The front wheel of a rubber track is pushed forward by two light springs. Behind them one strong spring gives way only to a stone. This part passes the force from the two to the one.

- It crosses two frame plates, each 5 thick, 44 apart inside, and slides 8 mm along the track in openings that will be cut to suit it.
- In front: two springs 15 across, one outside each plate, their axes 35.3 from the middle. An M6 rod runs through each and on past the part.
- Behind: a spring seat 38.4 across on the middle, with an M8 bolt through it. The bolt's head, on the front side, holds the part at rest.
- Force: 1.3 kN from the drive, 2.07 kN with a stone.
- Mud; greased at assembly.
- 40 a year.

This is a beam, pushed at both ends and backed in the middle. A piece of square bar does it, sawn and drilled in a jig, and its flat sides slide well in plain rectangular openings.

The weakest section is at the middle hole, 9 mm for the M8 bolt. With a stone each end brings 1035 N at 35.3 mm, so 36.5 N m at most. In 16 mm square bar, 7 mm of width is left beside the hole, which gives 122 MPa; 6061-T6 yields at about 240. Under the drive's pull it is 77 MPa. A 12 mm bar would leave only 3 mm beside the hole and see about 500 MPa.

The length is 86, so that the ends just cover both springs. Holes of 6.6 at 35.3 from the middle let the rods pass freely as the part moves.

The model, in FreeCAD:

```python
"""Tension bar. Slides in both frame plates; the idler's two springs stand on its ends, and the recoil spring backs its middle."""

import math
import FreeCAD as App
import Part
from FreeCAD import Vector

CLEAR = {2.5: 2.9, 3: 3.4, 4: 4.5, 5: 5.5, 6: 6.6, 8: 9, 10: 11}
FRAME_GAP, FRAME_T = 44, 5
TENSION_BLOCK = (36, 22, 16)
TENSION_PLAY = 0.3
TENSION_SPRING = (15, 2.2, 51, 68, 13)
TENSION_BAR = 16
RECOIL_BOLT = (8, 130)

ROD_W = FRAME_GAP / 2 + FRAME_T + TENSION_PLAY + TENSION_BLOCK[2] / 2
TENSION_BAR_L = 2 * math.ceil(ROD_W + TENSION_SPRING[0] / 2)
TENSION_BAR_HOLES = [(-ROD_W, CLEAR[6]), (ROD_W, CLEAR[6]),  # rods
                     (0, CLEAR[RECOIL_BOLT[0]])]  # recoil bolt

cross_bar = Part.makeBox(TENSION_BAR, TENSION_BAR, TENSION_BAR_L,
                         Vector(-TENSION_BAR / 2, -TENSION_BAR / 2, -TENSION_BAR_L / 2))
for z, d in TENSION_BAR_HOLES:
    cross_bar = cross_bar.cut(Part.makeCylinder(d / 2, TENSION_BAR, Vector(-TENSION_BAR / 2, 0, z), Vector(1, 0, 0)))

result = cross_bar
Part.show(result)
```
